- Joins the two plastic ends of a gearmotor's output shaft, with a loose gear running between them. Datum: middle of its length.
- Loose gear: 2.3 mm bore, from -1.0 to 5.0, turning 800 rpm faster than the core, greased. It has to slip on over one end after the other end has been pressed in.
- Plastic ends: they start at -1.2 and 5.2. Each has a bore of 2.15 as far as 6.5 from the middle, then 1.95, with a seat that stops the core's tip at 14.
- Those tips set the loose gear's end float of 0.4 mm.
- Bending from the wheel: 125 N mm at 5.2.
- The ends must not creep or turn in the plastic.
- 80,000 a year.

Plastic can't do this: a 2.2 mm section under 125 N mm sees 125 / 1.05 = 120 MPa. Steel takes that easily, and hardening to about 35 HRC also gives the loose gear a wear-resistant track.

The pin is 2.2 mm over its plain middle, for 0.1 mm of play in the gear. A knurl on that diameter would stop the gear going on. So the last 7.5 mm at each end are thinned to 2.0 mm and, over 7 mm, knurled to only 2.15 over the crests, which still bite 0.1 mm a side into the plastic bores. Short cones between the two diameters lead the gear on.

Cutting the blank from wire and thinning its ends in a header wastes almost no metal, which suits 80,000 a year. The 28 mm length is then ground, because it sets the gap between the plastic ends. Chamfers of 0.3 mm at the tips start the pressing.

The model, in CadQuery:

```python
"""Output core. Both ends are knurled over 7 mm, to 2.15 across the crests (the knurls are not modelled), and ground to length; the loose gear runs on the plain middle, which stands above the crests."""

import cadquery as cq

LEAD_IN = 0.3
CORE_D = 2.2
CORE_L = 28
CORE_END_D, CORE_END_L = 2, 7.5  # the ends are thinner, so that the loose gear slips over their knurls

middle = CORE_L / 2 - CORE_END_L - LEAD_IN
core = (
    cq.Workplane("XZ")
    .polyline([
        (0, -CORE_L / 2),
        (CORE_END_D / 2 - LEAD_IN, -CORE_L / 2),
        (CORE_END_D / 2, -CORE_L / 2 + LEAD_IN),
        (CORE_END_D / 2, -middle - LEAD_IN),
        (CORE_D / 2, -middle),  # shoulders that lead the gear on
        (CORE_D / 2, middle),
        (CORE_END_D / 2, middle + LEAD_IN),
        (CORE_END_D / 2, CORE_L / 2 - LEAD_IN),
        (CORE_END_D / 2 - LEAD_IN, CORE_L / 2),
        (0, CORE_L / 2),
    ])
    .close()
    .revolve(360, (0, 0, 0), (0, 1, 0))
)

result = core
```
